Air leaves the socket of an arm prosthesis through a one-way valve, so that the stump is held by suction. This part carries the valve and bridges the hard outer shell and the soft liner inside it. It goes in after the liner and comes out before it, by hand.

Requirements, with depths from the flat seat on the shell's outside:
- shell: a 17.4 mm recess round the seat, then a 14.2 mm bore to 19 mm deep with a 20° lead-in;
- liner: a lead-in that narrows from 14 mm at 19 mm deep to 12 mm at 20 mm, then a 12 mm bore to 28.5 mm deep, with a 5 mm air hole beyond;
- valve: a soft cartridge, 12.5 mm over its rim and 6.4 mm high, made to press into a 12 mm bore;
- airtight against both shell and liner;
- no load but handling; sweat and daily wear;
- 120 a year.

Two bores of different size and hardness need a seal each, so I turn a stepped tube from C360 brass: 14 mm outside down to 17 mm deep, then 11.9 mm to its end at 28 mm. A 17 mm flange stops it on the seat.

Each step has a 2 mm wide groove for an O-ring of 1.5 mm cord. The roots are 11.8 and 9.6 mm, which leaves 1.2 mm to each bore and squeezes both rings by a fifth. The upper ring also grips the tube in the shell, so no thread or clip is needed.

The valve presses into a 12 mm pocket, 12 mm deep, and its top lies more than 5 mm below the mouth. The upper groove has to lie below this pocket: its root is smaller than the pocket's bore and would cut through the wall. It starts 13 mm deep, where the bore is only 6 mm.

A taper at the lower end leads the tube into the liner, and one at the step leads its 14 mm part into the shell.

The part in CadQuery (millimetres):

```python
"""Valve tube. One ring grips it in the shell's sleeve, the other seals it in the liner's boss."""

import cadquery as cq

PORT_D = 14
PORT_FLANGE = 17
PORT_LENGTH = 28
PORT_SLEEVE = 17
VALVE_RING = (9, 1.5)
TUBE_RING = (11.5, 1.5)
SQUEEZE = 0.2

VALVE_BORE, VALVE_DEPTH = 6, 12
VALVE_GROOVE, VALVE_GROOVE_D = (1.5 - PORT_LENGTH, 3.5 - PORT_LENGTH), PORT_D - 2 - 2 * VALVE_RING[1] * (1 - SQUEEZE)
TUBE_GROOVE, TUBE_GROOVE_D = (2 - PORT_SLEEVE, 4 - PORT_SLEEVE), PORT_D + 0.2 - 2 * TUBE_RING[1] * (1 - SQUEEZE)
VALVE_TUBE = [(VALVE_BORE / 2, -PORT_LENGTH), (PORT_D / 2 - 1.6, -PORT_LENGTH), (PORT_D / 2 - 1.05, 0.6 - PORT_LENGTH),
              (PORT_D / 2 - 1.05, VALVE_GROOVE[0]), *[(VALVE_GROOVE_D / 2, z) for z in VALVE_GROOVE], (PORT_D / 2 - 1.05, VALVE_GROOVE[1]), (PORT_D / 2 - 1.05, -1 - PORT_SLEEVE), (PORT_D / 2, -PORT_SLEEVE),
              (PORT_D / 2, TUBE_GROOVE[0]), *[(TUBE_GROOVE_D / 2, z) for z in TUBE_GROOVE], (PORT_D / 2, TUBE_GROOVE[1]), (PORT_D / 2, 0),
              (PORT_FLANGE / 2, 0), (PORT_FLANGE / 2, 1.2), (PORT_FLANGE / 2 - 0.5, 1.7), (6.7, 1.7), (6, 0), (6, -VALVE_DEPTH), (VALVE_BORE / 2, -VALVE_DEPTH)]

result = cq.Workplane("XZ").polyline(VALVE_TUBE).close().revolve(360, (0, 0, 0), (0, 1, 0))
```
